Requirements for the rear half of a clamp that holds a soldering iron's round barrel on a sprung slide plate:

- Barrel: 17 mm diameter, upright. When loosened it must slide and turn.
- Slide plate: 34 mm wide, with a cross seat 0.5 mm deep and 25.1 mm high. The seat's floor lies 12.5 mm behind the barrel's axis.
- M3 threads in that floor: ±13 mm from the axis, 16.5 mm above the seat's lower wall.
- Front cap: 9.5 mm high, level with the seat's lower wall, with M3 screws at ±13 mm, 4.75 mm up. Its rear face stops 0.3 mm in front of the axis.
- Load: 10 N at the tip, any direction, up to 168 mm below the cap's middle.
- Screws that hold the slide to its guide lie behind this part and may be covered.
- All screws are driven from the front. 800 a year.

Two pairs of screws share the same ±13 mm columns, so the part is built in two storeys. The lower 9.5 mm is a full block with half the 17 mm bore and threads for the cap. Above it rises a 4.5 mm flange, where the mounting screws can be reached beside the barrel.

Its front face stops 0.3 mm behind the axis. With the cap's equal allowance that leaves a 0.6 mm gap, so the screws squeeze the barrel and not the two halves.

The 25 mm height stands on the seat's lower wall, which squares it. If the tip is pulled forward, the part pivots about its top edge: 10 N x 188 mm over 8.5 mm is about 220 N, or 110 N for each M3 screw.

Milled 6061-T6, anodised, keeps the sprung mass low. Behind the bore 4 mm of metal remains.

The model, in CadQuery:

```python
"""Iron saddle. Origin on the iron's axis, at the lower end."""

import cadquery as cq

BREAK = 0.3  # edge break
CLEAR = {2: 2.4, 2.5: 2.9, 3: 3.4, 4: 4.5}
COUNTERBORE = {2: (4.4, 2.1), 2.5: (5, 5.5), 3: (6.5, 3.2), 4: (7.5, 4.2)}
MOUTH = 1.25  # countersink of a tapped hole, in diameters
SEAT = 0.5  # depth of the slide plate's cross seat
SLIDE_W = 34
SLIDE_FRONT = 12
ROW = 13  # the two rows of screws beside the iron
SADDLE_L = 25
FLANGE_T = 4.5
FLANGE_SCREW = 16.5
CAP_W = 9.5
CAP_GAP = 0.6
BARREL_D = 17
SADDLE_BACK = SLIDE_FRONT + SEAT

barrel = cq.Workplane("XY").circle(BARREL_D / 2).extrude(SADDLE_L)
relief = cq.Workplane("XY", origin=(0, 0, CAP_W)).box(
    SLIDE_W, 2 * (SADDLE_BACK - FLANGE_T), SADDLE_L, centered=(True, True, False)
)

result = (
    cq.Workplane("XY", origin=(0, CAP_GAP / 2, 0))
    .box(SLIDE_W, SADDLE_BACK - CAP_GAP / 2, SADDLE_L, centered=(True, False, False))
    .cut(barrel)
    .faces("<Z or >Z")
    .edges()
    .chamfer(BREAK)
    .cut(relief)
)

# flange screws
result = (
    result.copyWorkplane(cq.Workplane("XZ", origin=(0, SADDLE_BACK - FLANGE_T, 0)))
    .pushPoints([(s * ROW, FLANGE_SCREW) for s in (-1, 1)])
    .cboreHole(CLEAR[3], *COUNTERBORE[3], depth=FLANGE_T)
)

# tapped holes for the cap
result = (
    result.copyWorkplane(cq.Workplane("XZ", origin=(0, CAP_GAP / 2, 0)))
    .pushPoints([(s * ROW, CAP_W / 2) for s in (-1, 1)])
    .cskHole(3, MOUTH * 3, 90, depth=SADDLE_BACK)
)
```
